The outer face of a home robot's drive wheel is open: ribs and the axle screw show. This part closes it and comes off when the wheel is serviced.
- Measure inward from the rim's outer edge. The wheel's web lies from 7.9 to 10.3 mm.
- The web has four windows, 4.1 mm radially by 8.6 mm, centred ±26 mm from the axis in height. Their outer edges are 44.1 mm to either side.
- The tread's lip surrounds the opening: 142.8 mm inside, standing 1 mm out of the rim's edge.
- Behind the web 9 mm is free.
- It may stand at most 3 mm out of the rim's edge.
- It must hold against knocks on furniture, and come off when prised with a thin blade, without damage.
- Visible, wiped with household cleaner.
- Yearly need: 60,000.

A plain disc with hooks on its back closes the wheel and needs no visible screw. ABS moulds with a good face and is springy enough for the hooks.

The disc is 141.2 mm across, which leaves 0.8 mm to the tread's lip all round, and 2.2 mm thick. Its outer edge is rounded at 1 mm, so it slides along furniture.

Four arms, 8 mm wide and 1.5 mm thick at the root, pass through the windows. Each barb stands out 0.75 mm and catches about 0.65 mm behind the web. Over 11 mm of arm that bends the root by 1.5 × 1.5 × 0.65/11² = 1.2%, which ABS stands. The barb's holding face slopes, so the arm slips free when the disc is prised. A square barb would hold until it broke. Two slides in the mould free the barbs.

The disc lies flat on the rim's edge, 1 mm below the top of the tread's lip and only 0.8 mm inside it, so a plain edge would give the blade no hold. The back of the disc's edge therefore has a notch 10 mm wide, 1.4 mm high and 1.5 mm deep, level with the axis and so midway between two arms. It opens to the back and needs no slide. Over the lip it leaves only 0.4 mm for a flat blade, but at a slant of 30° the opening is 0.8 × sin 30° + 0.4 × cos 30° = 0.75 mm. The lip's curve takes 0.06 mm of that from a blade 8 mm wide. A blade 0.5 mm thick, held so, reaches over the lip and 0.9 mm under the disc, with 0.19 mm to spare for the mouldings' tolerances. A notch 1.2 mm high would spare it only 0.02 mm.

The edge above the notch is 0.8 mm thick and has to bear the prising. An arm takes 2300 × 8 × 1.5³ × 0.65/(4 × 11³) = 7.6 N to bend, and 2.5 times that, 19 N, to slip free over the barb's slope at a friction of 0.3. For the two near arms the blade's tip presses with up to 38 N, 0.6 mm from the notch's inner wall. That stresses the edge to 38 × 0.6 × 6/(8 × 0.8²) = 27 N/mm², and ABS yields at about 40.

The part in FreeCAD (millimetres):

```python
"""Wheel cover. y runs outward along the wheel's axis, with the rim's outer edge at y = 117.3; z is height from the axis."""

import math
import FreeCAD as App
import Part
from FreeCAD import Vector

SIDES = (1, -1)
SKIN = 2.2
RIM_R = 71
COVER_Y, HUB_WEB = 119.5, 107
PRONGS = [(s * 44, t * 26) for s in SIDES for t in SIDES]

under = COVER_Y - SKIN
cover = Part.makeCylinder(RIM_R - 0.4, SKIN, Vector(0, under, 0), Vector(0, 1, 0))
rim = [e for e in cover.Edges if abs(e.CenterOfMass.y - COVER_Y) < 0.01]
cover = cover.makeFillet(1, rim)

arms = []
for x, z in PRONGS:  # snap arms whose ramps let go when the cover is prised
    s = math.copysign(1, x)
    arm = [
        (x - s * 1.5, under),
        (x, under),
        (x, HUB_WEB),
        (x + s * 0.75, HUB_WEB - 0.6),
        (x + s * 0.75, HUB_WEB - 1),
        (x - s * 0.4, HUB_WEB - 3),
        (x - s * 1.3, HUB_WEB - 3),
    ]
    outline = Part.makePolygon([Vector(px, py, z - 4) for px, py in arm + arm[:1]])
    arms.append(Part.Face(outline).extrude(Vector(0, 0, 8)))
cover = cover.multiFuse(arms).removeSplitter()

# notch in the back of the edge, for a blade that slants in over the tread's lip
notch = Part.makeBox(2.9, 2.4, 10, Vector(RIM_R - 1.9, under - 1, -5))
corner = Vector(RIM_R - 1.9, under + 1.4, 0)
notch = notch.makeFillet(0.3, [e for e in notch.Edges if (e.CenterOfMass - corner).Length < 0.01])
cover = cover.cut(notch)

result = cover
Part.show(result)
```
